A flanged track roller turns on two 6001 ball bearings, held to a carriage by an M12 bolt. This spacer fills the gap between the outermost bearing and the carriage.

Measured from that bearing's face:
- The carriage's flat seat is 13.1 mm away, and the bolt clamps the stack solid.
- Only the bearing's inner ring, 12 mm bore and 17.1 mm outside, may be touched. The outer ring turns with the roller.
- The roller's lip, with a 24 mm bore, surrounds the first 9.1 mm and turns as well.
- Worst radial load on the roller: 4,100 N, acting 7.7 mm on the bearing's side of the face.
- Wet sawdust and chain oil get everywhere.

Six a year.

The spacer has to be narrow at the bearing and wide at the carriage, so it is a stepped ring turned in one go. A nose 16.5 mm in diameter and 1.5 mm long bears on the inner ring only. Behind it the body grows to 23 mm. That gives a broad foot on the carriage and leaves 0.5 mm to the turning lip, a narrow gap that keeps most of the sawdust off the bearing.

The bore is 12.2 mm for the M12 bolt, and the length is 13.1 mm.

The nose is the weakest section. Where it joins the body, 9.2 mm from the load, it is bent with 4,100 × 9.2 = 38 N m, and over 309 mm³ that is 122 MPa. To keep the nose closed on its 97 mm², the bolt must clamp with more than 122 × 97 = 12 kN.

The foot asks for more. It lies 7.7 + 13.1 = 20.8 mm from the load and is bent with 4,100 × 20.8 = 85 N m, which over 1,100 mm³ is 78 MPa. To keep its 299 mm² closed on the carriage, the bolt must clamp with more than 78 × 299 = 23 kN.

Stainless steel 303 turns easily and needs no coating that could flake into the bearing, but it is too soft for this nose. The clamp's 23 kN press the nose with 23,000 / 97 = 237 MPa, and the load adds 122 MPa at one edge. That makes 359 MPa, and annealed 303 yields at about 240. So the spacer is turned from stainless steel 17-4PH in condition H1150, which yields at 725 MPa, twice what the nose's edge sees, and needs no coating either.

The bolt belongs to the carriage, whose designer is asked to have it tightened to more than 23 kN. On the 84.3 mm² of an M12 thread that is 23,000 / 84.3 = 273 MPa, and a bolt of class 8.8 yields at 640.

The part in CadQuery (millimetres):

```python
"""Roller spacer, of stainless steel 17-4PH in condition H1150."""

import cadquery as cq

CARRIAGE_Y = 368
ROLLER_BEARING = (12, 28, 8)
ROLLER_AT = 319
ROCKER_T = 19.9
BOSS_R = CARRIAGE_Y - ROCKER_T
SPACER_NOSE_D, SPACER_D, SPACER_NOSE, SPACER_L = 16.5, 23, 1.5, BOSS_R - ROLLER_AT - 2 * ROLLER_BEARING[2]

result = (
    cq.Workplane("XY")
    .circle(SPACER_NOSE_D / 2)
    .extrude(SPACER_NOSE)
    .faces(">Z")
    .workplane()
    .circle(SPACER_D / 2)
    .extrude(SPACER_L - SPACER_NOSE)
    .faces(">Z")
    .workplane()
    .hole(ROLLER_BEARING[0] + 0.2)
)
```
